This plate, underside 243 mm above the floor, roofs the gap where a delivery robot's 72 mm lidar, hung through its centre, scans; it carries the electronics, a 10 kg tray and a column that holds two more such trays and is pushed with 100 N at 1,171 mm, or leaned on with 150 N at the top tray's edge, 246 mm behind the centre. From the centre, y rearward, M5 screws meet posts at radius 184 and 220, 50 and 130 degrees from the front, with cables between, and uprights at (±55, −205/−185); tray rails take M4 at (±52, −110/80). M4 also holds the lidar at (±20, ±54), a light ring at radius 143 (±60, 180 degrees), computer (92/164, −25/105) and router (−137/−113, −12/92); 4.2 mm standoffs sit at (±25.5, 74.5/185.5), a 10 mm grommet at (56, 153). Drop sensors at (0, −174), (±106, −157) turned 15 degrees outward, and (−57, 180) facing rearward look 25 degrees down from 8 mm up, M4 screws ±7 aside, 34 behind; room: radius 233, front −218.

I cut the deck from flat 4 mm S235 by laser, then drill and tap it. At that thickness the M4 screws of computer, router, lidar and sensors hold in the plate itself. It is painted white, because its underside is the visible roof of the gap.

The disc is 464 mm across and cut straight at the front, 217.5 from the centre. The lidar passes through a 76 mm hole with 2 mm to spare all round, so it can be lifted out from above.

The drop sensors fix four more openings. A beam that starts 8 mm up and falls at 25 degrees meets the deck's top 17 mm ahead of the lens and leaves its underside at 26 mm. Slots from 2 to 36 mm ahead, 16 wide, let it through with margin.

At each post a 22 × 16 hole passes cables between the two screws. Eight vent slots, 56 × 6, let air through. The light ring, which lies under the deck from 150 to 176 mm out, covers the front 9 to 21 mm of the four at the rear.

CAD program (CadQuery, mm):

```python
"""Upper deck. z = 0 is its underside, 243 above the floor; the front is toward -y."""

import math
import cadquery as cq

WALL = 3  # the column's rear wall, behind the uprights
CLEAR = {3: 3.4, 4: 4.5, 5: 5.5, 6: 6.6}  # clearance holes
POST_R = 202
POST_ANGLES = (-130, -50, 50, 130)
POST_HOLE = (22, 16)
POST_SCREW = 18
POST_CORNER = 4
COLUMN_Y = -222
BACK_DEPTH = 50
BACK_Y = COLUMN_Y + BACK_DEPTH
TRAY_HOLES = [(x, y) for x in (-52, 52) for y in (-110, 80)]
DECK_T, DECK_R, DECK_FRONT = 4, 232, -217.5
STANDOFF_D = 4.2
DECK_BOARD, DECK_BOARD_AT = (60, 120), (0, 130)
BOARD_MARGIN, BOARD_SPAN = 4.5, 150  # from a board's edge to its holes; a longer board has two more in the middle
RISER_SCREW = (20, 54)
LIDAR_D = 72
CLIFF_AT = [(-106, -157, -15), (0, -174, 0), (106, -157, 15), (-57, 180, 180)]  # drop sensors on the deck: x and y of the lens, and the heading from the front
CLIFF_SLOT, CLIFF_FOOT = (2, 36, 16), (7, 34)  # the beam's way through the deck: from, to, width; the bracket's screws: aside, behind the lens
RING_R = (150, 176)
RING_SCREW_R = 143
RING_ANGLES = (-60, 60, 180)
GROMMET = (10, 6, 14, 1.5, 0.5)
COMPUTER, COMPUTER_AT, ROUTER, ROUTER_AT = (112, 116, 42), (128, 40), (64, 90, 26), (-125, 40)
PROFILE = (20, 40)  # 20-series profile, slot 5
UPRIGHT_X = 55
UPRIGHT_REAR = BACK_Y - WALL
UPRIGHT_FRONT = UPRIGHT_REAR - PROFILE[1]
UPRIGHT_Y = (UPRIGHT_FRONT + UPRIGHT_REAR) / 2
SIDE_SLOTS = (UPRIGHT_Y - 10, UPRIGHT_Y + 10)


def sin(degrees):
    return math.sin(math.radians(degrees))


def cos(degrees):
    return math.cos(math.radians(degrees))


def in_plan(radius, angle):
    """A place in plan, with the angle counted from the front."""
    return radius * sin(angle), -radius * cos(angle)


def outward(radius, angle, z=0):
    """A place in plan whose x axis points away from the middle."""
    return cq.Location((*in_plan(radius, angle), z), (0, 0, angle - 90))


POSTS = [outward(POST_R, a) for a in POST_ANGLES]
POST_SCREWS = [in_plan(POST_R + s * POST_SCREW, a) for a in POST_ANGLES for s in (-1, 1)]


def both(x, y):
    """Four places, mirrored about both axes."""
    return [(a * x, b * y) for a in (-1, 1) for b in (-1, 1)]


RING_SCREWS = [in_plan(RING_SCREW_R, a) for a in RING_ANGLES]


def board_holes(size):
    x, y = size[0] / 2 - BOARD_MARGIN, size[1] / 2 - BOARD_MARGIN
    return both(x, y) + ([(0, -y), (0, y)] if size[0] > BOARD_SPAN else [])


def moved(places, at):
    """Places in a piece's own plan, as they lie once the piece stands at a location."""
    return [(at * cq.Location((x, y, 0))).toTuple()[0][:2] for x, y in places]


DECK_BOARD_HOLES = moved(board_holes(DECK_BOARD), cq.Location((*DECK_BOARD_AT, 0)))
CLIFFS = [cq.Location((x, y, 0), (0, 0, heading)) for x, y, heading in CLIFF_AT]  # under each lens, which looks toward -y
CLIFF_FEET = [(s * CLIFF_FOOT[0], CLIFF_FOOT[1]) for s in (-1, 1)]
CLIFF_SCREWS = [screw for at in CLIFFS for screw in moved(CLIFF_FEET, at)]


def unit_ears(size, at=(0, 0)):
    """Where the ears of a boxed unit are screwed down."""
    return [(at[0] + x, at[1] + y) for x, y in both(size[0] / 2 - 20, size[1] / 2 + 7)]


RING_CABLE_AT = in_plan(sum(RING_R) / 2, 160)
FEET = [(s * UPRIGHT_X, y) for s in (-1, 1) for y in SIDE_SLOTS]
VENTS = [(x + s * 8, y) for x, y in [(-16, -100), (16, -100), (-104, 155), (104, 155)] for s in (-1, 1)]

deck = (
    cq.Workplane("XY")
    .circle(DECK_R)
    .extrude(DECK_T)
    .faces(">Z")
    .workplane(origin=(0, 0, DECK_T))
    .moveTo(0, DECK_FRONT - 20)
    .rect(300, 40)
    .cutThruAll()
    .pushPoints(VENTS)
    .slot2D(56, 6, 90)  # vents
    .cutThruAll()
    .pushPoints([(0, 0)])
    .hole(LIDAR_D + 4)
    .pushPoints(FEET + POST_SCREWS)
    .hole(CLEAR[5])
    .pushPoints(TRAY_HOLES)
    .hole(CLEAR[4])
    .pushPoints([RING_CABLE_AT])
    .hole(GROMMET[0])
    .pushPoints(RING_SCREWS + both(*RISER_SCREW) + unit_ears(COMPUTER, COMPUTER_AT) + unit_ears(ROUTER, ROUTER_AT))
    .hole(4)
    .pushPoints(CLIFF_SCREWS)
    .hole(4)
    .pushPoints(DECK_BOARD_HOLES)
    .hole(STANDOFF_D)
)

# the drop sensors look through these
near, far, wide = CLIFF_SLOT
cliff_slot = (
    cq.Workplane("XY")
    .center(0, -(near + far) / 2)
    .rect(wide, far - near)
    .extrude(DECK_T)
    .edges("|Z")
    .fillet(3)
)
for at in CLIFFS:
    deck = deck.cut(cliff_slot.val().moved(at))

post_hole = cq.Workplane("XY").rect(*POST_HOLE).extrude(DECK_T).edges("|Z").fillet(POST_CORNER)
for at in POSTS:
    deck = deck.cut(post_hole.val().moved(at))

result = deck
```
